One of two folding blades on a drone's rotor that turns clockwise seen from above, it must lift with up to 55 N at about 5,350 rpm and stand 5,500 rpm; 6,000 are needed a year. It swings on an upright 8 mm bush, 26 mm from the shaft, in a slot whose shims and spring leave 6 mm of height, and a stop rib on the hub, 23 mm long, stands 12.7 mm inboard of the bush's axis and should end the swing at about 90 degrees each way. The next rotor's shaft is 702 mm away, so the tip must stay within 340 mm of its own shaft, and each rotor can spend at most 3.5 N m.

A twisted blade needed in thousands is a moulding, and glass-filled nylon gives it stiffness at little mass. The tip lies 305 mm from the shaft, which leaves 92 mm between neighbouring discs. The chord is widest, 52 mm, at 72 mm from the pivot. Pitch falls from 20 degrees there to 7 at the tip, since the tip meets the air faster, and the section thins from nearly 6 mm to under 2.

The root is 6 mm thick and rounded to 12.5 mm about the pivot, so it turns past the stop rib with 0.2 mm to spare. Its flat sides meet the rib just past 90 degrees.

The blade weighs about 43 g with its centre 130 mm from the shaft. At 5,500 rpm it pulls with 0.043 × 0.13 × 576² = 1.85 kN. Beside the 8.2 mm hole, (25 − 8.2) × 6 = 101 mm² carries this at 18 MPa. The root tapers into the aerofoil without a step; I estimate 28 MPa there, still untested.

The model, in FreeCAD:

```python
"""Blade CW."""

import math
import FreeCAD as App
import Part
from FreeCAD import Vector

PROP_D = 610
BLADE_PIVOT = 26
BLADE_ROOT_R = 12.5
BLADE_ROOT_T = 6
BLADE_SHOULDER = 13
BLADE_BLEND = 32  # the root's corners run out into the neck at this span; the neck carries 15 MPa in hover and 28 at full speed
BLADE_BUSH_D = 8
BLADE_ROWS = [  # span from the pivot, leading edge ahead of it and above it, chord, pitch angle, thickness, and how full the section is (0 aerofoil, 1 rounded bar)
    (10, 12, 0, 24, 0, 5.7, 1), (19, 12, 0.2, 25, 2, 5.8, 0.9), (33, 13, 2.2, 30, 10, 5.8, 0.5), (50, 14, 3.8, 43, 18, 5.5, 0.1), (72, 15, 4.6, 52, 20, 4.7, 0),
    (105, 15, 4, 51, 17, 4.2, 0), (145, 14.5, 3.2, 46, 13, 3.5, 0), (190, 13.5, 2.5, 39, 11, 2.9, 0), (230, 12.5, 2, 32, 9, 2.4, 0),
    (258, 11.5, 1.7, 27, 8, 2.1, 0), (272, 10, 1.4, 23, 7, 2, 0), (PROP_D / 2 - BLADE_PIVOT, 6, 0.8, 15, 7, 1.8, 0)]


def mirrored(half):
    """A closed outline from its +X half."""
    return half + [(-x, y) for x, y in reversed(half) if x]


def lean(height, draft):
    return height * math.tan(math.radians(draft))


def blade_line(row, hand, side):
    """Points (y, z) of a blade section from nose to tail: its back (side 1), its camber line (0) or its face (-1)."""
    span, ahead, above, chord, pitch, thick, full = row
    camber, turn, points = 0.04 * chord * (1 - full), math.radians(pitch), []
    for u, bar in ((0, 0), (0.02, 0.21), (0.1, 0.41), (0.3, 0.5), (0.55, 0.5), (0.8, 0.46), (1, 0.3)):
        foil = max(thick * 1.3 * math.sqrt(u) * (1 - u), 0.5 * (u > 0.5))
        v = 4 * camber * u * (1 - u) + side * (foil * (1 - full) + thick * bar * full)
        points.append((hand * (ahead - u * chord * math.cos(turn) - v * math.sin(turn)), above - u * chord * math.sin(turn) + v * math.cos(turn)))
    return points


def root_section(span, wide, thick):
    """A section of the blade's root, drafted from its middle plane."""
    edge = wide / 2 - lean(thick / 2, 1)
    points = [Vector(span, y, z) for y, z in mirrored([(edge, -thick / 2), (wide / 2, 0), (edge, thick / 2)])]
    return Part.makePolygon(points + points[:1])


def root_outline(z):
    """The root's outline around the pivot at a height, drafted from its middle plane."""
    inset = lean(abs(z), 1)
    r, x = BLADE_ROOT_R - inset, BLADE_SHOULDER - inset
    arc = Part.Arc(Vector(0, r, z), Vector(-r, 0, z), Vector(0, -r, z)).toShape()
    sides = Part.makePolygon([Vector(0, -r, z), Vector(x, -r, z), Vector(x, r, z), Vector(0, r, z)])
    return Part.Wire([arc] + sides.Edges)


def blade(hand):
    """A blade along +X from its pivot; hand 1 lifts when it turns anticlockwise."""
    sections = []
    for row in BLADE_ROWS:
        points = [Vector(row[0], y, z) for y, z in blade_line(row, hand, 1)[::-1] + blade_line(row, hand, -1)[1:]]
        skin = Part.BSplineCurve()
        skin.interpolate(points)
        sections.append(Part.Wire([skin.toShape(), Part.LineSegment(points[-1], points[0]).toShape()]))
    part = Part.makeLoft(sections, True, False, False, 8)

    root = Part.makeLoft([root_outline(z) for z in (-BLADE_ROOT_T / 2, 0, BLADE_ROOT_T / 2)], True, True)
    shoulder = BLADE_SHOULDER - lean(BLADE_ROOT_T / 2, 1)
    neck = Part.makeLoft([root_section(shoulder, 2 * BLADE_ROOT_R, BLADE_ROOT_T), root_section(BLADE_BLEND, 1.4 * BLADE_ROOT_R, BLADE_ROOT_T / 3)], True, True)
    part = part.fuse(root).fuse(neck)

    bore = Part.makeCylinder((BLADE_BUSH_D + 0.2) / 2, 2 * BLADE_ROOT_T, Vector(0, 0, -BLADE_ROOT_T))
    return part.cut(bore).removeSplitter()


def make_blade_ccw():
    return blade(1)


def make_blade_cw():
    return make_blade_ccw().mirror(Vector(0, 0, 0), Vector(0, 1, 0))


result = make_blade_cw()
Part.show(result)
```
